Three of these pins join a lens's sliding front barrel to its cam, so we need 90,000 a year. Distances are radial, from the optical axis.

Each pin passes outward through three greased barrels. First is a fixed one, bore 23.9 mm, outside up to 25.5 mm, with a straight slot 3.14 mm wide along the axis. Next is the cam barrel, from 25.1 to 27.15 mm. Its slot crosses the straight one at 42 degrees and has flanks sloping at 38 degrees; its half-width is 1.59 mm at 25.15 mm. Last is the front barrel, bore 27.2 mm, which carries the pin on an M1.6 countersunk screw driven from outside, its tip at 24.25 mm.

The pin must not spin while the screw is driven. If someone forces the zoom while holding the front, each pin sees about 35 N along the axis and 38 N sideways.

Acetal runs well on both the aluminium and the plastic barrel, and a small pin in this quantity is best moulded.

The working part is a 38 degree cone that matches the cam flanks. Below it the shank has two pairs of flats, 3.04 mm apart. One pair runs in the straight slot with 0.05 mm a side and stops the pin turning under the screwdriver. The other pair lies along the cam slot, 42 degrees round; without it the shank would foul the slot's narrow inner edge.

The outer end is a saddle of 27.2 mm radius, so it seats fully on the front barrel's bore. A 1.3 mm hole right through lets the M1.6 screw form about 3 mm of thread. The shank keeps roughly 8 mm², so 38 N gives about 5 MPa in shear. The mould parts at the top of the cone, which keeps the seam off the running faces.

The part in FreeCAD (millimetres):

```python
"""Front follower. Its flats bear in the guide slot and hold it while its screw is driven; its saddle seats on the front barrel's bore."""

from math import radians, tan

import FreeCAD as App
import Part
from FreeCAD import Vector

SUNK_PILOT = 1.3
RUN = 0.05
SHANK_D = 3.1
SLOT_PLAY = 0.02
CONE_R = 25.15
SHANK_TOP = 25.6
CONE_TOP = 26.75
FLANK = tan(radians(38))  # cam flanks slope so that four mould slides can draw
CAM_R = 27.15
GUIDE_BORE = 23.9
GUIDE_SLOT = SHANK_D + 2 * SLOT_PLAY
BARREL_R = 28.3
BARREL_BORE = CAM_R + RUN


def cone_r(r):
    """A follower's radius at r from the optical axis."""
    return SHANK_D / 2 + (r - CONE_R) * FLANK


follower = Part.makeCylinder(
    cone_r(SHANK_TOP), SHANK_TOP - GUIDE_BORE + 0.1, Vector(0, 0, GUIDE_BORE - 0.1)
)
width = GUIDE_SLOT - 2 * RUN
for slant in (0, 42):  # along the guide slot and the cam slot
    flats = Part.makeBox(width, 10, 2 * BARREL_R, Vector(-width / 2, -5, -BARREL_R))
    flats.rotate(Vector(0, 0, 0), Vector(0, 0, 1), slant)
    follower = follower.common(flats)

cone = Part.makeCone(
    cone_r(SHANK_TOP), cone_r(CONE_TOP), CONE_TOP - SHANK_TOP, Vector(0, 0, SHANK_TOP)
)
rim = Part.makeCylinder(cone_r(CONE_TOP), BARREL_R - CONE_TOP, Vector(0, 0, CONE_TOP))
saddle = Part.makeCylinder(BARREL_BORE, 10, Vector(0, -5, 0), Vector(0, 1, 0))
pilot = Part.makeCylinder(SUNK_PILOT / 2, BARREL_R)

result = follower.multiFuse([cone, rim]).common(saddle).cut(pilot).removeSplitter()
Part.show(result)
```
